This is the wooden shaft of a swinging arm on a toy-sized fighting robot. It must be made from an ordinary painted school pencil, hexagonal, 6.7 mm across flats. Two are needed a year.

Measure from the hinge axis along the shaft. A brass bush, Ø4 x 9.5, crosses the shaft at zero. A brass sleeve, outside Ø7.9, bore Ø7.1, 9.5 long, covers the root from -6.2 to 3.3; the bush passes through it too. At the far end a metal band of 6.6 bore starts at 107, and the eraser plug inside it runs from 115 to 126.

When the arm lies level it rests on a Ø3.2 rod, 6 mm out from the hinge, parallel to the bush. A rival may then press on the eraser with 2 N. Behind the hinge there is a wall at 7.9 mm, and the floor is 8.6 mm below it.

The pencil is sawn to 121.2 mm, from 6.2 mm behind the hinge to the eraser's inner end at 115. With the sleeve on, the root's corner sweeps a radius of 7.35 mm, which clears the wall at 7.9.

The root is turned to 7.05 mm over 9.7 mm. That takes only the corners off the hexagon and leaves 0.05 mm for glue in the sleeve; a small taper starts the sleeve. A 4.05 mm cross-hole takes the bush. It runs from corner to corner, parallel to two flats, so that a whole flat lands on the stop rod instead of a corner. The far end is turned to 6.6 mm for 8 mm, where the metal band is crimped on.

The largest bending moment is at the stop rod: 2 N x 120 mm = 240 N mm. On the full hexagon, taken as solid, that is 240 / 36 mm³ = 6.7 MPa, low for cedar. The cross-hole lies behind that point.

The model, in OpenSCAD:

```openscad
// Long pencil.

$fn = 96;
eps = 0.01;

LEAD_IN = 0.3;
reach = 126;
HEX_AF = 6.7;
HEX_R = HEX_AF / sqrt(3);
TAIL = 6.2;
SLEEVE_BORE = 7.1;
SLEEVE_L = 9.5;
// the sleeve slides on with epoxy, and the bush lines it up
ROOT_D = SLEEVE_BORE - 0.05;
ROOT_L = SLEEVE_L + 0.2;
BUSH_HOLE = 4.05;
NECK_D = 6.6;
NECK_L = 8;
ERASER_L = 11;

module tube(d, inside, length) {
    linear_extrude(length)
        difference() {
            circle(d = d);
            circle(d = inside);
        }
}

// Cut from a bought, painted pencil; its lead stays in the wood and isn't drawn, and the tip is crimped on after cutting
end = reach - ERASER_L;

difference() {
    translate([0, 0, -TAIL])
        cylinder(r = HEX_R, h = TAIL + end, $fn = 6);  // a flat faces the stop rod

    // seat of the root sleeve, with its lead-in
    rotate_extrude()
        polygon([
            [ROOT_D / 2 - LEAD_IN - eps, -TAIL - eps],
            [HEX_AF, -TAIL - eps],
            [HEX_AF, ROOT_L - TAIL],
            [ROOT_D / 2, ROOT_L - TAIL],
            [ROOT_D / 2, LEAD_IN - TAIL]
        ]);

    // seat of the ferrule
    translate([0, 0, end - NECK_L])
        tube(2 * HEX_AF, NECK_D, NECK_L + eps);

    rotate([0, 90, 0])
        cylinder(d = BUSH_HOLE, h = 2 * HEX_AF, center = true);
}
```
